When a child holds the legs of a walking toy, this part lets the drive slip, and then takes it up again by itself.

- Datum: the driven face of the output gear; distances along the shaft, away from the gear.
- Shaft: 3.5 mm steel, knurled where the hub sits. The hub must turn with it and stay in place against the spring.
- Output gear: acetal, 19 across, loose on the shaft. Its face can be given any notches out to a radius of 4.8. A spring presses it on the hub with 18 N, rising to 23 N once it has moved 0.6 back.
- Gearbox bearing: its face is 3.35 from the datum.
- Torque: must carry 60 mN m in walking, and let go at roughly 100 greased. It must still let go when dry, at a friction of about 0.3.
- Yearly need: 120,000.

Sloping dogs slip at a torque set by their angle and the spring, with nothing to adjust. Six of them, 0.6 mm high, stand on a flange 9.6 mm across, between radii of 3.2 and 4.6 mm.

The ramps lie at 30 degrees. With 23 N at a mean radius of 3.9 mm and a friction of 0.1, they alone need 23 × 3.9 × tan 35.7° = 64 mN m. Friction of the gear's teeth and bore and of the spring's end brings that to about 75, or to about 105 if the greased friction is 0.2. Both are above the 60 of walking, but 75 would be a quarter under the 100 asked for, so the torque has to be tested. Dry, at 0.3, the ramps' share rises to 95. Ramps of 60 degrees would need over three times as much.

Moulded acetal slides well on the acetal gear only with grease; dry, the two squeak and wear, so the dogs are greased at assembly. The bore is 3.42 mm, a press fit over the shaft's knurl, with a lead-in. The knurl still turns the hub when the grip of the acetal relaxes. Behind the 1.3 mm flange a 7 mm neck lengthens the bore to 3.1 mm. It ends 0.25 mm from the bearing, so the hub can't creep away under the spring.

The part in CadQuery (millimetres):

```python
"""Clutch hub. The shaft lies along x; the datum, the output gear's driven face, is at x = 4, and +x leads away from the gear."""

import math
import cadquery as cq

WALL = 1.3
DRAFT = 0.6
OUTPUT_WHEEL = (0, 4)
PRESS = 0.08
DOG_R, DOG_HIGH, DOG_TIP, DOG_RAMP, DOG_COUNT = (3.2, 4.8), 0.6, 0.25, 30, 6  # the ramps are so flat that they slip even when dry
DOG_ROOT = DOG_TIP + DOG_HIGH / math.tan(math.radians(DOG_RAMP))
CRANK_D = 3.5
COLLAR = (-7.1, -6.1, 5.6)


def dogs():
    """The clutch's sloping teeth: they ride out of their notches when the legs are held."""
    face, (inner, outer) = OUTPUT_WHEEL[1], DOG_R
    section = [(-DOG_ROOT, face), (-DOG_TIP, face - DOG_HIGH), (DOG_TIP, face - DOG_HIGH), (DOG_ROOT, face), (DOG_ROOT, face + 0.5),
               (-DOG_ROOT, face + 0.5)]
    dog = cq.Workplane("ZX", origin=(0, inner, 0)).polyline(section).close().extrude(outer - 0.2 - inner)
    return [dog.rotate((0, 0, 0), (1, 0, 0), k * 360 / DOG_COUNT) for k in range(DOG_COUNT)]


face = OUTPUT_WHEEL[1]
back, end = face + WALL, -COLLAR[0]
bore_r = (CRANK_D - PRESS) / 2
chamfer = 0.3
end_r = CRANK_D - (end - back) * math.tan(math.radians(DRAFT))

# half section of the disc, the drafted sleeve and the chamfered bore
hub = (
    cq.Workplane("XY")
    .polyline([
        (face, bore_r + chamfer),
        (face, DOG_R[1]),
        (back, DOG_R[1]),
        (back, CRANK_D),
        (end, end_r),
        (end, bore_r),
        (face + chamfer, bore_r),
    ])
    .close()
    .revolve(360, (0, 0, 0), (1, 0, 0))
)
for dog in dogs():
    hub = hub.union(dog)

result = hub
```
